- Output gear of a robot's screen tilt. It drives the shaft only through friction linings on its two faces, so that a push on the screen can slip.
- Pinion: stainless steel, 20 teeth, module 0.8, 20°, 6 mm wide. Centre distance 26 mm.
- It runs on a steel sleeve of 11.96 mm diameter. Along the sleeve there is room for 5 mm between the linings.
- Linings: 12.2 to 24 mm in diameter, pressed on with 355 N.
- The clutch slips at 2 N m, or up to a fifth more.
- Motion: 70° back and forth at 60°/s; while slipping, the gear also turns on its sleeve.
- Greased teeth, indoor use.
- 2,000 a year.

Centre distance and pinion settle the teeth: 2 × 26 / 0.8 = 65 in all, so this gear has 45, with a pitch radius of 18 mm.

It has to mesh with stainless steel, slide on a steel sleeve and serve as a friction face. Brass C360 runs against steel without seizing and is easy to hob. The blank is turned and its bore reamed in one chucking, then it is hobbed on an arbor through that bore, so teeth and bore share an axis.

At 2 N m the teeth carry 111 N. On a 5 mm width that is about 70 MPa at the root, or 83 MPa with a fifth more friction, against at least 120 MPa yield.

The 12 mm bore leaves 0.04 mm on the sleeve, enough to slip freely. There is no hub, key or web: both faces are flat out to the teeth, so the linings bear on their whole area. The pinion is 1 mm wider, all of it on the side away from its motor, which covers small errors along the shaft that way. Toward the motor the two are flush, and an error of 0.2 mm costs 4% of the tooth width.

The model, in CadQuery:

```python
"""Tilt gear."""

import math
import cadquery as cq

MODULE = 0.8
GEAR_TEETH = 45
GEAR_W = 5

BACKLASH = 0.06
CLUTCH_D = 12


def teeth(count):
    """The outline of an involute gear, 20 degrees, with a tooth on +x."""
    pitch = MODULE * count / 2
    base, tip, root = pitch * math.cos(math.radians(20)), pitch + MODULE, pitch - 1.25 * MODULE
    involute = lambda r: math.tan(a := math.acos(min(base / r, 1))) - a
    half = lambda r: (math.pi * MODULE / 2 - BACKLASH) / (2 * pitch) + involute(pitch) - involute(r)
    radii = [root + (tip - root) * k / 5 for k in range(6)]
    polar = lambda r, a: (r * math.cos(a), r * math.sin(a))
    step = math.tau / count
    outline = cq.Workplane("XY").moveTo(*polar(root, -half(root)))
    for k in range(count):
        a = k * step
        rise, fall = [polar(r, a - half(r)) for r in radii], [polar(r, a + half(r)) for r in radii[::-1]]
        outline = (
            outline.spline(rise[1:], includeCurrent=True)
            .threePointArc(polar(tip, a), fall[0])
            .spline(fall[1:], includeCurrent=True)
            .threePointArc(polar(root, a + step / 2), polar(root, a + step - half(root)))
        )
    return outline.close()


gear = teeth(GEAR_TEETH).extrude(GEAR_W).faces(">Z").workplane(origin=(0, 0, 0)).hole(CLUTCH_D)

result = gear
```
